Job: join the wrist reducer's turning output to whatever tool the plant bolts on.

Datum: the output's lower face, its axis upright.
- Output: 156 mm across, six M10 threads 20 deep on a 126 mm circle, the first at 0°. An O-ring of 88 mm mean diameter lies in a groove in this face.
- The reducer's fixed case begins 4 mm above the datum, outside the output.
- The tool face must lie 20 mm below it, to ISO 9409-1-160-6-M10: six M10 on 160, the first at 30°; a 10 mm dowel on the same circle at 0°; centring bore 100. The tool's pilot is 5 mm high.
- A cable tube of 56 mm is pressed in on the axis, from above.

It carries 185 kg and up to 1,225 N m of turning moment. Tools are changed in a dusty hall, over and over. 500 a year.

Two screw circles, 126 and 160, have to share one disc. I turn it from C45, 184 across, and zinc-plate it. The standard's rim is 200 across, so only tools that centre in the bore fit, not those that centre on the rim. Steel threads outlast aluminium ones when tools are changed often.

On top, a recess of 156 × 3 mm centres it on the output. Its rim then ends 1 mm below the fixed case. The face inside stays flat, so the O-ring seals on it.

Six M10 heads sink 11 mm from below, which keeps them under the tool face and leaves 9 mm to clamp. At 40 kN each and friction of 0.12 they hold 6 × 40 × 0.12 × 0.063 = 1.8 kN m, above the 1,225 N m asked.

The tool's M10 threads are 14 deep and sit between those heads. The 100 mm centring bore is 8 deep, so a 5 mm pilot never bottoms, and 12 mm of the 56 mm bore remain. Less a chamfer of 0.8 at each end, 10.4 mm grip the tube.

The model, in FreeCAD:

```python
"""Tool flange. z = 0 is the tool face, 20 mm below the output's lower face; z points up."""

import math
import FreeCAD as App
import Part
from FreeCAD import Vector

FLANGE_Z = -160
PITCH = {3: 0.5, 4: 0.7, 5: 0.8, 6: 1, 8: 1.25, 10: 1.5, 12: 1.75, 16: 2, 20: 2.5, 24: 3}
CLEAR = {3: 3.4, 4: 4.5, 5: 5.5, 6: 6.6, 8: 9, 10: 11, 12: 13.5, 16: 17.5, 20: 22}
J4_REDUCER = {"height": 58, "hub": 156, "carrier_circle": 126}  # 74.5:1
WRIST_Z = (-82, 10)


def polar(r, angle):
    return r * math.cos(math.radians(angle)), r * math.sin(math.radians(angle))


def ring(d, count, start=0):
    return [polar(d / 2, start + 360 * k / count) for k in range(count)]


def turned(profile):
    """A profile (radius, z) revolved about z."""
    points = [Vector(r, 0, z) for r, z in profile]
    face = Part.Face(Part.makePolygon(points + points[:1]))
    return face.revolve(Vector(0, 0, 0), Vector(0, 0, 1), 360)


def holes(points, d, depth):
    return [Part.makeCylinder(d / 2, depth, Vector(x, y, 0)) for x, y in points]


TOOL_CIRCLE, FLANGE_TURN = 160, 30  # the tool's threads stand half a pitch round from the output's screws
FLANGE_T = WRIST_Z[0] - J4_REDUCER["height"] - FLANGE_Z
TOOL_RECESS = 8

height = FLANGE_T + 3
chamfer = 0.8
outside = 184 / 2
recess = 100 / 2
bore = 56 / 2
hub = J4_REDUCER["hub"] / 2

TOOL_FLANGE = turned([
    (outside - chamfer, 0),
    (outside, chamfer),
    (outside, height - chamfer),
    (outside - chamfer, height),
    (hub + chamfer, height),
    (hub, height - chamfer),
    (hub, FLANGE_T),
    (bore + chamfer, FLANGE_T),
    (bore, FLANGE_T - chamfer),
    (bore, TOOL_RECESS + chamfer),
    (bore + chamfer, TOOL_RECESS),
    (recess, TOOL_RECESS),
    (recess, chamfer),
    (recess + chamfer, 0),
])

tap_points = ring(TOOL_CIRCLE, 6, -FLANGE_TURN)
tap_drill = 10 - PITCH[10]
TOOL_TAPS = holes(tap_points, 10, 14) + holes(tap_points, tap_drill, 14 + 3 * PITCH[10])
TOOL_DOWEL = holes([(80, 0)], 10, 12)
screw_points = ring(J4_REDUCER["carrier_circle"], 6)
FLANGE_HOLES = holes(screw_points, CLEAR[10], FLANGE_T + 1) + holes(screw_points, 17, 11)

result = TOOL_FLANGE.cut(TOOL_TAPS + TOOL_DOWEL + FLANGE_HOLES)
Part.show(result)
```
